- Covers the outlet of a hot-swap server fan, gives the technician a grip, and carries the plug that mates as the module drops in.
- Datum: fan's outlet face z = 0, z outward, fan axis, y up.
- Fan: 40 mm square, 3.5 mm holes on a 32 mm square, flange 4.4 mm thick; hub ends 0.8 mm inside. Leads come out at the top edge, x 9.3 to 13.4.
- Lower holes take rubber pins that bear at z = 2.6; the upper two take rivets.
- Plug: centre x 18.7, z 21.3. Its flange, 12.8 (x) by 17.6 by 2 mm, has its underside at y = -1.3. The body below is 8 by 8.4 mm, with a key 1.2 mm wide and 1.4 mm long toward the fan. It needs at least 0.4 mm float each way.
- Chassis wall from z = 3.85, below y = -10, with a 38 mm airway.
- Load: 20 N up or down at the plug.
- Free space ends at z = 35.8. UL 94 V-0, 50 °C, 300,000 a year.

The plug sits 21.3 mm off the fan, so this is a bracket as much as a guard. It is one PC-ABS V0 moulding, green to show where to hold.

The arm is a 1.4 mm plate with lips 5.2 mm deep, a brace and a gusset, and runs to z = 32. A 20 N push up pries the lower edge off with 20 × 21.3 / 31.2 = 14 N. Rubber pins would stretch, so two side catches reach 1.7 mm behind the flange.

The plug lies in a window under two hooks, with 0.5 mm float each way. Lips 1.6 mm wide still cover 0.6 mm of its flange at the end of the float. A notch takes the key, so it fits one way round.

A ring on two spokes and the arm stands clear of the hub and carries an arched pull tab, 10.6 mm wide. The fan may still be turning when the tab is gripped. Alone, this ring would leave openings of about 9 mm round it, which favours flow but admits a fingertip, and so would its 14 mm bore. A second ring therefore crosses the spokes and the arm, 27 mm inside, 31 mm outside and from z = 2 to 5. It leaves gaps of 4 mm within it and at most about 6 mm round it, and covers 182 mm² of the airway. A 1.4 mm web from z = 2 closes the bore. Two slides form the arm and the catches.

The part in FreeCAD (millimetres):

```python
"""Guard."""

import FreeCAD as App
import Part
from FreeCAD import Vector
import math

FACE, HOLE_PITCH, HOLE_D = 40, 32, 3.5  # fan 40 standard face
CORNER_R, FLANGE_T = 3, 4.4
NOTCH_X0 = 9.3
NOTCH_X1 = 13.4
PLAY, FIT, DRAFT = 0.1, 0.2, 0.6
GUARD_T, GUARD_X0, GUARD_X1 = 2.6, -21.7, 23.4
WINDOW_X0, WINDOW_X1, WINDOW_Y0, WINDOW_Y1, SEAT_FROM = -18.8, 19.5, -18.3, 17.6, 11.7
RIM_CHAMFER, SEAT_R, GATE_X, GATE_Y = 0.4, 1.5, 8.1, (16.6, 13.6)  # the gate passes the leads
RING_R, RING_BORE_R, RING_Z0, RING_Z1 = 9.5, 7, 2, 5
OUTER_RING_R, OUTER_RING_BORE_R, WEB_T = 15.5, 13.5, 1.4  # these keep fingertips off the impeller
SPOKE_W, SPOKE_ANGLES, SPOKE_KNEE, SPOKE_RAMP = 2.3, (120, 240), 16.5, 2.5
TAB_W, TAB_END, TAB_T, TAB_RIB_W, TAB_RIB_Y = 10.6, 13.5, 1.5, 1.1, 7.7
ARM_Y, ARM_T, ARM_ROOT_X, ARM_END, ARM_LIP_H = -1.3, 1.4, 17, 32, 5.2
GUSSET_X, GUSSET_T, GUSSET_H, GUSSET_END, GUSSET_TIP, GUSSET_R, KNEE_Z = 21.1, 1.3, 7.6, 12, 1.8, 14.5, 3.8
HOOK_T, HOOK_L, HOOK_LIP, HOOK_H, HOOK_RAMP, HOOK_FOOT = 1.2, 8.5, 1.6, 3.8, 1.2, 2
RAIL_H = 0.7  # the near hook reaches below the arm
BRACE_T, SPINE_T, SPINE_H, SPINE_Y = 1.4, 1.4, 4, 15  # ribs under the arm and behind the rim
SIDE_TAB_T, SIDE_TAB_L, SIDE_TAB_W, SIDE_TAB_Y = 1.2, 5.7, 3.6, 11.2
CATCH_X, CATCH_W = 18.3, SIDE_TAB_W - FIT
PLATE_T = 1.8
PLUG_X, PLUG_OUT, FLOAT = 18.7, 21.3, 0.5
PLUG_FLANGE = (12.8, 17.6, 2)
PLUG_BODY = (8, 8.4, 9.4)
PLUG_KEY = (1.2, 1.4)  # a rib on the end toward the fan
HALF = FACE / 2
CRADLE = PLUG_FLANGE[0] / 2 + FLOAT
SLOPE = math.tan(math.radians(DRAFT))


def outline_xy(points, z=0):
    """A closed outline at height z."""
    return Part.makePolygon([Vector(x, y, z) for x, y in points + points[:1]])


def outline_xz(points, y=0):
    """A closed outline across the y axis."""
    return Part.makePolygon([Vector(x, y, z) for x, z in points + points[:1]])


def outline_yz(points, x=0):
    """A closed outline across the x axis."""
    return Part.makePolygon([Vector(x, y, z) for y, z in points + points[:1]])


def patch(x0, x1, y0, y1, z=0):
    """A rectangle between its edges."""
    return outline_xy([(x0, y0), (x1, y0), (x1, y1), (x0, y1)], z)


def prism(outline, rise):
    """A straight prism on a closed outline."""
    return Part.Face(outline).extrude(rise)


def drafted(outline, rise):
    """A prism on a closed outline, with draft on all its sides."""
    end = outline.makeOffset2D(-rise.Length * SLOPE, 2).Wires[0]
    return Part.makeLoft([outline, end.translated(rise)], True)


def side_hooks(y, reach):
    """A tab on each side of the fan's flange, with a gusset that starts at x = reach and a catch that slides in behind the flange."""
    tab = drafted(
        patch(HALF + PLAY, HALF + PLAY + SIDE_TAB_T, y - SIDE_TAB_W / 2, y + SIDE_TAB_W / 2),
        Vector(0, 0, -SIDE_TAB_L),
    )
    gusset = prism(
        outline_xz([
            (HALF + 0.7, -SIDE_TAB_L + 0.5), (HALF + SIDE_TAB_T, -SIDE_TAB_L + 0.5), (reach, PLATE_T), (HALF + 0.7, PLATE_T),
        ], y - 0.5),
        Vector(0, 1, 0),
    )
    catch = prism(
        patch(CATCH_X, HALF + 0.5, y - CATCH_W / 2, y + CATCH_W / 2, -SIDE_TAB_L),
        Vector(0, 0, SIDE_TAB_L - FLANGE_T - FIT),
    )
    hook = tab.fuse(gusset).fuse(catch)
    return [hook, hook.mirror(Vector(0, 0, 0), Vector(1, 0, 0))]


def tab_section(z, shrink):
    """The pull tab: an arc of the ring with a rib along each edge."""
    side, step = TAB_W / 2 - shrink, TAB_W / 2 - TAB_RIB_W + shrink
    top = TAB_RIB_Y - shrink
    inner_r, outer_r = RING_BORE_R + shrink, RING_BORE_R + TAB_T - shrink
    inner_y = math.sqrt(inner_r**2 - side**2)
    outer_y = math.sqrt(outer_r**2 - step**2)
    right = [Vector(side, inner_y, z), Vector(side, top, z), Vector(step, top, z), Vector(step, outer_y, z)]
    left = [Vector(-step, outer_y, z), Vector(-step, top, z), Vector(-side, top, z), Vector(-side, inner_y, z)]
    return Part.Wire(
        [Part.LineSegment(a, b).toShape() for a, b in zip(right, right[1:])]
        + [Part.Arc(right[-1], Vector(0, outer_r, z), left[0]).toShape()]
        + [Part.LineSegment(a, b).toShape() for a, b in zip(left, left[1:])]
        + [Part.Arc(left[-1], Vector(0, inner_r, z), right[0]).toShape()]
    )


arm_under = ARM_Y - ARM_T
x0, x1, hook_z = PLUG_X - CRADLE, PLUG_X + CRADLE, PLUG_OUT - HOOK_L / 2
foot_z, toe_z, key_z = hook_z - HOOK_FOOT, hook_z + HOOK_L + HOOK_FOOT, PLUG_OUT - PLUG_BODY[1] / 2 - PLUG_KEY[1] - FLOAT

window = prism(
    outline_xy([
        (WINDOW_X0, -SEAT_FROM), (-SEAT_FROM, -SEAT_FROM), (-SEAT_FROM, WINDOW_Y0), (SEAT_FROM, WINDOW_Y0), (SEAT_FROM, -SEAT_FROM),
        (WINDOW_X1, -SEAT_FROM), (WINDOW_X1, SEAT_FROM), (NOTCH_X1, SEAT_FROM), (GATE_X, GATE_Y[0] - 1), (GATE_X, WINDOW_Y1),
        (-SEAT_FROM, WINDOW_Y1), (-SEAT_FROM, SEAT_FROM), (WINDOW_X0, SEAT_FROM),
    ]),
    Vector(0, 0, GUARD_T),
)
seats = [Vector(x, y, GUARD_T / 2) for x, y in ((-SEAT_FROM, -SEAT_FROM), (SEAT_FROM, -SEAT_FROM), (-SEAT_FROM, SEAT_FROM))]
window = window.makeFillet(
    SEAT_R, [e for e in window.Edges if any(e.CenterOfMass.distanceToPoint(seat) < PLAY for seat in seats)]
)
notch = prism(
    outline_xy([(NOTCH_X0, HALF), (NOTCH_X0, GATE_Y[0]), (NOTCH_X1, GATE_Y[1]), (NOTCH_X1, HALF)]),
    Vector(0, 0, GUARD_T),
)
holes = [
    Part.makeCylinder(HOLE_D / 2, GUARD_T, Vector(x, y, 0))
    for x in (-HOLE_PITCH / 2, HOLE_PITCH / 2)
    for y in (-HOLE_PITCH / 2, HOLE_PITCH / 2)
]
guard = prism(patch(GUARD_X0, GUARD_X1, -HALF, HALF), Vector(0, 0, GUARD_T))
corner = Vector(GUARD_X0, HALF, GUARD_T / 2)
guard = guard.makeFillet(CORNER_R - 0.5, [e for e in guard.Edges if e.CenterOfMass.distanceToPoint(corner) < PLAY])
guard = guard.makeChamfer(RIM_CHAMFER, max(guard.Faces, key=lambda f: f.CenterOfMass.z).Edges)
guard = guard.cut(window).cut(notch)
for hole in holes:
    guard = guard.cut(hole)

# A web closes the ring's bore, and a second ring divides the opening round it
ring_h = RING_Z1 - RING_Z0
ring = Part.makeCylinder(RING_R, ring_h, Vector(0, 0, RING_Z0)).cut(
    Part.makeCylinder(RING_BORE_R, ring_h, Vector(0, 0, RING_Z0 + WEB_T))
)
outer_ring = Part.makeCylinder(OUTER_RING_R, ring_h, Vector(0, 0, RING_Z0)).cut(
    Part.makeCylinder(OUTER_RING_BORE_R, ring_h, Vector(0, 0, RING_Z0))
)
guard = guard.fuse(ring).fuse(outer_ring)

# Two spokes stand the rings off the impeller; the arm is the third
foot = SPOKE_KNEE + SPOKE_RAMP
spoke = prism(
    outline_xz([
        (RING_R - 1, RING_Z0), (SPOKE_KNEE, RING_Z0), (foot, 0), (foot + SPOKE_RAMP, 0), (foot + SPOKE_RAMP, GUARD_T),
        (foot + 0.5, GUARD_T), (SPOKE_KNEE + 0.5, RING_Z1), (RING_R - 1, RING_Z1),
    ], -SPOKE_W / 2),
    Vector(0, SPOKE_W, 0),
)
for angle in SPOKE_ANGLES:
    guard = guard.fuse(spoke.rotated(Vector(0, 0, 0), Vector(0, 0, 1), angle))

pull_tab = Part.makeLoft([tab_section(RING_Z1, 0), tab_section(TAB_END, 2 * SLOPE * (TAB_END - RING_Z1))], True, True)
guard = guard.fuse(pull_tab)

# Arm, turned down at its end; its window runs out under the hooks
arm_plate = prism(
    outline_xz([
        (RING_R - 1, RING_Z0), (ARM_ROOT_X - RING_Z0, RING_Z0), (ARM_ROOT_X, 0), (GUARD_X1, 0), (GUARD_X1, GUARD_T),
        (x1, GUSSET_END), (x1 + HOOK_T, foot_z), (x1, hook_z), (x1, ARM_END),
        (x0, ARM_END), (x0, hook_z), (x0 - HOOK_T, foot_z), (RING_R - 0.5, RING_Z1), (RING_R - 1, RING_Z1),
    ], ARM_Y),
    Vector(0, -ARM_T, 0),
)
arm_plate = arm_plate.fuse(
    Part.makeBox(2 * (CRADLE + HOOK_T), ARM_T, toe_z - foot_z, Vector(x0 - HOOK_T, arm_under, foot_z))
)
arm_plate = arm_plate.cut(
    Part.makeBox(
        2 * CRADLE, ARM_T, PLUG_BODY[1] + 2 * FLOAT,
        Vector(x0, arm_under, PLUG_OUT - PLUG_BODY[1] / 2 - FLOAT),
    )
)
# notch for the plug's key
arm_plate = arm_plate.cut(
    Part.makeBox(
        PLUG_KEY[0] + 6 * FLOAT, ARM_T, PLUG_BODY[1],
        Vector(PLUG_X - PLUG_KEY[0] / 2 - 3 * FLOAT, arm_under, key_z),
    )
)
guard = guard.fuse(arm_plate)

# The lip runs back along the far edge as a rib
lip = outline_xz([
    (GUARD_X1 - HOOK_T, GUARD_T), (GUARD_X1, GUARD_T), (x1, GUSSET_END), (x1 + HOOK_T, foot_z), (x1 + HOOK_T, toe_z),
    (x1, toe_z), (x1, ARM_END), (x0, ARM_END), (x0, ARM_END - ARM_T), (x1 - HOOK_T, ARM_END - ARM_T),
    (x1 - HOOK_T, toe_z - HOOK_T), (x1, toe_z - HOOK_T), (x1, foot_z), (x1 - HOOK_T, GUSSET_END),
], arm_under)
guard = guard.fuse(drafted(lip, Vector(0, ARM_T - ARM_LIP_H, 0)))

# A brace from the knee and a cross rib carry the near hook
brace = outline_xz([
    (WINDOW_X1, KNEE_Z), (WINDOW_X1 + BRACE_T + FIT, KNEE_Z), (x0 + 2.4 * BRACE_T, key_z - BRACE_T), (x1, key_z - BRACE_T),
    (x1 + HOOK_T / 2, key_z), (x0 + 2 * BRACE_T, key_z),
    (x0, hook_z - FLOAT), (x0, toe_z), (x0 - HOOK_T, toe_z), (x0 - HOOK_T, foot_z), (x0, foot_z),
], arm_under)
brace = drafted(brace, Vector(0, ARM_T - ARM_LIP_H, 0))
for origin, normal in (
    (Vector(x0 - HOOK_T, arm_under - RAIL_H, 0), Vector(1, 1.2, 0)),
    (Vector(0, arm_under, toe_z), Vector(0, 1, -0.5)),
):
    brace = brace.common(Part.makeCylinder(4 * FACE, 4 * FACE, origin, normal))
guard = guard.fuse(brace)

# spine behind the rim, beside the fan's flange
guard = guard.fuse(drafted(patch(HALF + PLAY, HALF + PLAY + SPINE_T, -SIDE_TAB_Y, SPINE_Y), Vector(0, 0, -SPINE_H)))

# knee under the arm
knee = prism(
    outline_yz([
        (ARM_Y, RING_Z0), (ARM_Y, KNEE_Z + 1), (ARM_Y - ARM_LIP_H, KNEE_Z), (ARM_Y - ARM_LIP_H, RING_Z0),
    ], WINDOW_X1),
    Vector(GUARD_X1 - WINDOW_X1, 0, 0),
)
guard = guard.fuse(knee)

# Gusset, which runs on up the rim as a rib
gusset = outline_xz([
    (GUSSET_X, GUARD_T - 1), (GUARD_X1, GUARD_T - 1), (GUARD_X1, GUARD_T), (x1, GUSSET_END),
    (x1 - GUSSET_T, GUSSET_END), (GUSSET_X, KNEE_Z),
], ARM_Y)
gusset = drafted(gusset, Vector(0, GUSSET_H, 0)).cut(
    Part.makeCylinder(GUSSET_R, FACE, Vector(0, ARM_Y + GUSSET_TIP + GUSSET_R, GUSSET_END + 3), Vector(1, 0, 0))
)
guard = guard.fuse(gusset)
guard = guard.fuse(prism(patch(GUSSET_X + 0.2, GUSSET_X + GUSSET_T, ARM_Y, HALF - 0.5, GUARD_T), Vector(0, 0, 0.6)))

# Hooks over the plug's flange, with ramps to snap it in; sloping feet carry them over the window that forms their lips
under = ARM_Y + PLUG_FLANGE[2] + FIT
for side in (-1, 1):
    wall, back, tip = (PLUG_X + side * x for x in (CRADLE, CRADLE + HOOK_T, CRADLE - HOOK_LIP))
    hook = prism(
        outline_xy([
            (wall, ARM_Y), (back, ARM_Y), (back - side * PLAY, ARM_Y + HOOK_H - 0.5), (back - side * 0.5, ARM_Y + HOOK_H),
            (tip + side * HOOK_RAMP, ARM_Y + HOOK_H), (tip, ARM_Y + HOOK_H - HOOK_RAMP), (tip, under), (wall, under),
        ], hook_z),
        Vector(0, 0, HOOK_L),
    )
    hook_foot = prism(
        outline_yz([
            (ARM_Y, foot_z), (ARM_Y + HOOK_FOOT, hook_z), (ARM_Y + HOOK_FOOT, hook_z + HOOK_L), (ARM_Y, toe_z),
        ], wall),
        Vector(side * HOOK_T, 0, 0),
    )
    guard = guard.fuse(hook).fuse(hook_foot)

# These keep the lower edge on the fan when the header pushes the plug up
for hook in side_hooks(-SIDE_TAB_Y, -GUARD_X0):
    guard = guard.fuse(hook)

result = guard.removeSplitter()
Part.show(result)
```
